An appliance door turns on four plain bearings, all the same piece, between the pivots of a zinc hinge and pockets in the door's glass-filled plastic ring.
- Pivot: 7 mm across, 8.2 mm long from the face of the hinge arm, end chamfered 0.6 mm.
- Pocket: round seat, 9.5 mm across where it starts, 0.2 mm from the arm's face; 9.6 mm long and narrowing by 0.6° a side. It is open along one side, and the bearing is pressed in from there, already on its pivot.
- The bearing must sit in the pocket without play and turn freely on the pivot.
- Motion: 173° of swing by hand, no lubrication, damp air with detergent.
- Load: up to 355 N across the pivot and 130 N along it, onto the pivot's end.
- Quantity: 800,000 a year, four to a door.

Unlubricated zinc needs a slippery partner that does not swell in damp air, so the bush is moulded in acetal. At four to a door, a many-cavity tool with a plain parting at the mouth suits it.

It is a closed cup, because the load along the axis has to land on the end of the pivot. The end wall is 1.3 mm thick. The bore is 7.2 mm across at its blind end, 0.2 mm over the pivot, and its draft opens it to 7.36 mm near the mouth. It ends 0.2 mm beyond the pivot. A mouth level with the start of the pocket would also stand only 0.2 mm from the arm, so it could land there first and take the load on its thin rim. The mouth is therefore cut back 0.2 mm, to a bore 8 mm deep in a cup 9.3 mm long. It stands 0.4 mm from the arm, and the pivot's end lands with 0.2 mm to spare.

Across the pivot the pressure is 355 N / (7 × 7 mm) = 7.2 MPa, about the 7 MPa that handbooks allow acetal in steady running, which will do for a door swung by hand. The bore's draft puts more of the load on the blind end until the bush has worn in.

The outside is 9.5 mm at the mouth and narrows by 0.6° a side. This is the pocket's own taper and also the draft that frees the part from its mould. But with bush and pocket of the same size, moulding scatter of 0.05 mm on each could leave 0.1 mm of play, where none is allowed. So six fine ribs run along the outside, 0.2 mm wide and 0.1 mm proud, and crush as the bush is pressed in. Scatter takes at most 0.05 mm a side from them, and whichever way round the bush lies, at least three bear on the closed half of the pocket. If both parts come out tight instead, the ribs flatten and the cup is squeezed by up to 0.1 mm, out of the 0.2 mm that the bore has to spare at its tightest, so it still turns. The side wall comes to about 1.1 mm, close to the end wall, so the cup shrinks evenly. A small lead-in at the mouth helps it onto the pivot.

CAD program (CadQuery, mm):

```python
"""Hinge bush."""

from math import radians, tan
import cadquery as cq

RIB_DRAFT = 0.6
TRUNNION_D = 7
BUSH_D, BUSH_L, BUSH_END, PLAY = 9.5, 9.5, 1.3, 0.2  # lengths count from z = 0, where the pocket starts
MOUTH_Z = 0.2  # the mouth is cut back, so that the pivot's end lands before it meets the arm
CRUSH_RIBS, CRUSH_H, CRUSH_ANGLE, CRUSH_TOP = 6, 0.1, 2.5, 8.5  # they take up the play in the pocket; 2.5 degrees is 0.2 mm


def slope(angle):
    return tan(radians(angle))


def outside(z):
    """The bush's outer radius, without its ribs."""
    return BUSH_D / 2 - z * slope(RIB_DRAFT)


bore, depth = (TRUNNION_D + PLAY) / 2, BUSH_L - BUSH_END
bush = (
    cq.Workplane("XZ")
    .polyline([
        (bore + 0.4, MOUTH_Z),
        (outside(MOUTH_Z), MOUTH_Z),
        (outside(BUSH_L), BUSH_L),
        (0, BUSH_L),
        (0, depth),
        (bore, depth),
        (bore + 0.08, 0.4),
    ])
    .close()
    .revolve(360, (0, 0, 0), (0, 1, 0))
)
bush = bush.edges(cq.selectors.RadiusNthSelector(0)).fillet(0.3)  # blind end of the bore
bush = bush.faces(">Z").edges("%CIRCLE").fillet(0.6)  # outer rim

# crush ribs, which run out at the mouth so that they leave the mould
root = outside(CRUSH_TOP) - 0.3
rib = (
    cq.Workplane("XZ")
    .polyline([
        (root, MOUTH_Z),
        (outside(MOUTH_Z) + CRUSH_H, MOUTH_Z),
        (outside(CRUSH_TOP) + CRUSH_H, CRUSH_TOP),
        (root, CRUSH_TOP),
    ])
    .close()
    .revolve(CRUSH_ANGLE, (0, 0, 0), (0, 1, 0))
)
for n in range(CRUSH_RIBS):
    bush = bush.union(rib.rotate((0, 0, 0), (0, 0, 1), (n + 0.5) * 360 / CRUSH_RIBS))

result = bush
```
